An 80 g recording camera rides over the nose of a quadcopter on four soft rubber mounts. This part joins the camera to the mounts.

Datum: the centre of the four mounts, x across, y to the tail.

- Mounts at (±12.25, ±13.5): necks 6.5 mm across, grooved for 1.6 mm sheet, with 11.2 mm flanges that are drawn through by hand.
- The camera is held by a 10 mm strap.
- Screws below at (±17, 20.5) must stay reachable from above with a straight 2 mm hexagon key.
- Room: the craft's nose ends at y = -38 and the battery may begin at y = 25.
- The camera's weight rises to about 7 N on a hard landing.
- Low mass; the frame has a weight limit.
- 5,000 a year, from a circuit-board shop with no money for moulds or dies.

The grooves in the mounts ask for 1.6 mm sheet, and a board shop has that in FR4. The plate is routed in one setting, with no dies. It measures 37 x 55 mm.

The four 6.5 mm holes match the necks and must have no burr, since the flanges are pulled through them. Two windows, 12.4 mm wide, take out about 1.4 g and leave the plate at about 4 g. They could hardly be wider: the flanges begin 6.65 mm from the centre line and the window's edge is at 6.2.

The rear corners are rounded to 9 mm for the key. This puts the edge 1.8 mm from each screw's axis, and a 2 mm key needs 1.15 mm. A small corner radius would cover the screws.

Strap slots 13 mm long and 1.8 mm wide take the 10 mm strap. One pair lies midway between the mounts, so the camera's weight is shared evenly; a second pair lies further forward.

The part in CadQuery (millimetres):

```python
"""Camera plate."""

import cadquery as cq

PLATE_T = 1.6
DAMPER_PITCH_X = 24.5
DAMPER_PITCH_Y = 27
CAMERA_REAR_R = 9  # lets a straight driver past to the deck screws below
CAMERA = [(0, -34.3, 60), (18.7, -32.3, 3), (18.7, 21.5, CAMERA_REAR_R)]
CAMERA_WINDOWS = [(0.5, 26.5), (-24, 12.5)]  # middle and length
CAMERA_WINDOW_W, CAMERA_WINDOW_R = 12.4, 2
CAMERA_SLOT_W, CAMERA_SLOT_L, FRONT_SLOT = 1.8, 13, (10.5, -24.5)
DAMPER_NECK_D = 6.5


def symmetric(half, thickness):
    """A plate from the corners of one half, mirrored about the Y axis, each corner rounded."""
    other = [(-x, y, r) for x, y, r in reversed(half)]
    corners = half + [corner for corner in other if corner not in half]
    body = cq.Workplane("XY").polyline([(x, y) for x, y, _ in corners]).close().extrude(thickness)
    for x, y, r in corners:
        if r:
            body = body.edges(cq.selectors.NearestToPointSelector((x, y, thickness / 2))).fillet(r)
    return body


plate = symmetric(CAMERA, PLATE_T)

# windows and strap slots
for y, length in CAMERA_WINDOWS:
    window = (
        cq.Workplane("XY")
        .center(0, y)
        .rect(CAMERA_WINDOW_W, length)
        .extrude(PLATE_T)
        .edges("|Z")
        .fillet(CAMERA_WINDOW_R)
    )
    plate = plate.cut(window)

slots = [(side * x, y) for x, y in ((DAMPER_PITCH_X / 2, 0), FRONT_SLOT) for side in (-1, 1)]
plate = (
    plate.faces(">Z")
    .workplane(origin=(0, 0, PLATE_T))
    .pushPoints(slots)
    .slot2D(CAMERA_SLOT_L, CAMERA_SLOT_W, 90)
    .cutThruAll()
)

plate = (
    plate.faces(">Z")
    .workplane(origin=(0, 0, PLATE_T))
    .rarray(DAMPER_PITCH_X, DAMPER_PITCH_Y, 2, 2)
    .hole(DAMPER_NECK_D)
)

result = plate
```
